- Closes the top of an incubator's foamed case, guides the door's upper pivot and carries the electrical header.
- Datum: floor, middle of case front; x right, y back, z up (mm). Top face z 1832, front face y 0.
- Side panels: inner faces x ±299.2, front flanges ending at x ±240, upright bends of 3 mm inside radius. Back panel: inner face y 543.4.
- Doorway edge: z 1793. The gasket's 10 mm magnet holds at z 1806.
- Pivot bracket: M6 screws at x 260 and 282, y 13, into a tapped plate below; allow 150 N sideways.
- Header: M4 at x -200, 60, 200; y 43 and 513.
- Board carrier: 3.5 mm tapping screws at x ±105, y 215 and 345.
- M4 earth studs: x 100; y 245, 280, 315.
- Cable tubes, 18 mm: (±120, 458), (0, 120).
- Wall spacers, rear: M4 at x ±118, ±202; z 1822.
- 400 a year.

This panel closes the case and is also the upper part of the door frame, so it is magnetic 430 stainless. Foam bonds to its underside, which allows 0.8 mm sheet. It is laser cut and bent.

All four edges turn down. The front flange is 39 mm high and 479.8 mm wide: it fits between the side panels' flanges and gives the magnet a flat face. The side and rear flanges are 18 mm high and lie inside the neighbouring panels for spot welding. The rear flange is 593.6 mm wide, nearly the full width of the case. Beside the front flange the sheet starts at y 1.6, where the front bend begins; the side flanges start at y 3.8, clear of the side panels' rounded bends. A sheet that stopped at y 3.8 and y 541 beside two flanges of the front one's width would leave the case open at its four top corners, in slots about 59 mm long, 3 mm wide at the front and 2.4 mm at the rear, where foam would escape. What stays open is a 0.8 mm joint about 57 mm long at each end of the front flange, and a hole about 3 mm across at each corner. These are filled with polyurethane sealant, flush with the top, before the case is foamed.

An M4 thread in 0.8 mm sheet would have about one turn, so the header and spacer screws get 6 mm holes for closed rivet nuts, which keep foam off the threads. The pivot's M6 screws pass 6.6 mm holes into the thick plate below, so the sheet is clamped and carries no thread. The light board carrier needs only 2.7 mm pilot holes. The cable tubes pass 18.3 mm holes.

The part in OpenSCAD (millimetres):

```openscad
// Roof.

$fn = 96;

SKIN = 0.8;
PLATE = 4;
LAP = 18;
RELIEF = 3 * SKIN;
EDGE_R = 3;  // inside radius of the upright edges of case and door
PILOT = 2.7;
NUT_D = 6;
HALF = 300;
DEPTH = 545;
ROOF = 1832;
BACK = DEPTH - SKIN;
FLOOR = 160;
CEILING = 1780;
MIDDLE = (FLOOR + CEILING) / 2;
REBATE_SIZE = [530, 1636];
BREAK = 5;
JAMB = 240;
SPACER_X = 160;
SPACER_W = 60;
UPPER_FIX = [271, 13];
FIX_PITCH = 22;
DUCTS = [[-120, 458], [120, 458]];
LAMP = [0, 120];
DUCT_D = 18;
BOARD = [0, 280];
CHASSIS_HOLES = [for (x = [-105, 105], y = [-65, 65]) [x, y]];
EARTHS = [for (y = [-35, 0, 35]) [100, y]];
FASCIA_SCREWS = [for (x = [-200, 60, 200]) [x, 43]];
TAIL_SCREWS = [for (x = [-200, 60, 200]) [x, DEPTH - 32]];
SPACER_HOLES = [for (s = [-1, 1]) [s * (SPACER_W / 2 + 12), ROOF - 10]];
ROOF_SCREWS = [for (s = [-1, 1], p = SPACER_HOLES) [s * SPACER_X + p[0], p[1]]];
UPPER_SCREWS = [for (s = [-1, 1]) UPPER_FIX + [s * FIX_PITCH / 2, 0]];
DECK_SCREWS = concat(FASCIA_SCREWS, TAIL_SCREWS, [for (p = CHASSIS_HOLES) BOARD + p]);
EARTH_STUDS = [for (p = EARTHS) BOARD + p];

rear = BACK - SKIN;
x = HALF - SKIN;

function arc(centre, r, from, to, steps = 24) =
    [for (i = [0:steps]) let (a = from + (to - from) * i / steps) centre + r * [cos(a), sin(a)]];

// Section of a sheet under the roof line, bent down at both ends with inside radius t.
// Each end is [position, height of the flange's lower edge].
module fold(low, high, t = SKIN) {
    a = [low[0] + 2 * t, ROOF - 2 * t];
    b = [high[0] - 2 * t, ROOF - 2 * t];
    polygon(concat(
        [high],
        arc(b, 2 * t, 0, 90),
        arc(a, 2 * t, 90, 180),
        [low, low + [t, 0]],
        arc(a, t, 180, 90),
        arc(b, t, 90, 0),
        [high - [t, 0]]
    ));
}

// Holes through the top sheet.
module pierce_top(d, places) {
    for (p = places)
        translate([p[0], p[1], ROOF - PLATE])
            cylinder(d = d, h = 2 * PLATE);
}

// Holes through the rear flange.
module pierce_rear(d, places) {
    for (p = places)
        translate([p[0], rear, p[1]])
            rotate([90, 0, 0])
                cylinder(d = d, h = 2 * PLATE, center = true);
}

module doorway() {
    translate([0, 0, MIDDLE])
        cube([REBATE_SIZE[0] + 2 * BREAK, 2 * PLATE, REBATE_SIZE[1] + 2 * BREAK], center = true);
}

// Room for the side panels' front flanges, as far back as the front bend reaches.
// The 0.8 mm joint that stays open behind them is filled with sealant before foaming.
module jamb_notches() {
    for (s = [-1, 1])
        translate([s * (HALF + JAMB - 0.1) / 2, 0, ROOF])
            cube([HALF - JAMB + 0.1, 4 * SKIN, 2 * (ROOF - CEILING)], center = true);
}

difference() {
    union() {
        // front and rear flanges; the notches narrow the front one
        translate([RELIEF - x, 0, 0])
            rotate([90, 0, 90])
                linear_extrude(2 * (x - RELIEF))
                    fold([0, CEILING + BREAK], [rear, ROOF - LAP]);
        // side flanges
        translate([0, rear - RELIEF, 0])
            rotate([90, 0, 0])
                linear_extrude(rear - RELIEF - SKIN - EDGE_R)
                    fold([-x, ROOF - LAP], [x, ROOF - LAP]);
    }
    doorway();
    jamb_notches();
    pierce_top(DUCT_D + 0.3, concat(DUCTS, [LAMP]));
    pierce_top(6.6, UPPER_SCREWS);
    pierce_top(PILOT, DECK_SCREWS);
    pierce_top(4.2, EARTH_STUDS);
    pierce_top(NUT_D, concat(FASCIA_SCREWS, TAIL_SCREWS));
    pierce_rear(NUT_D, ROOF_SCREWS);
}
```
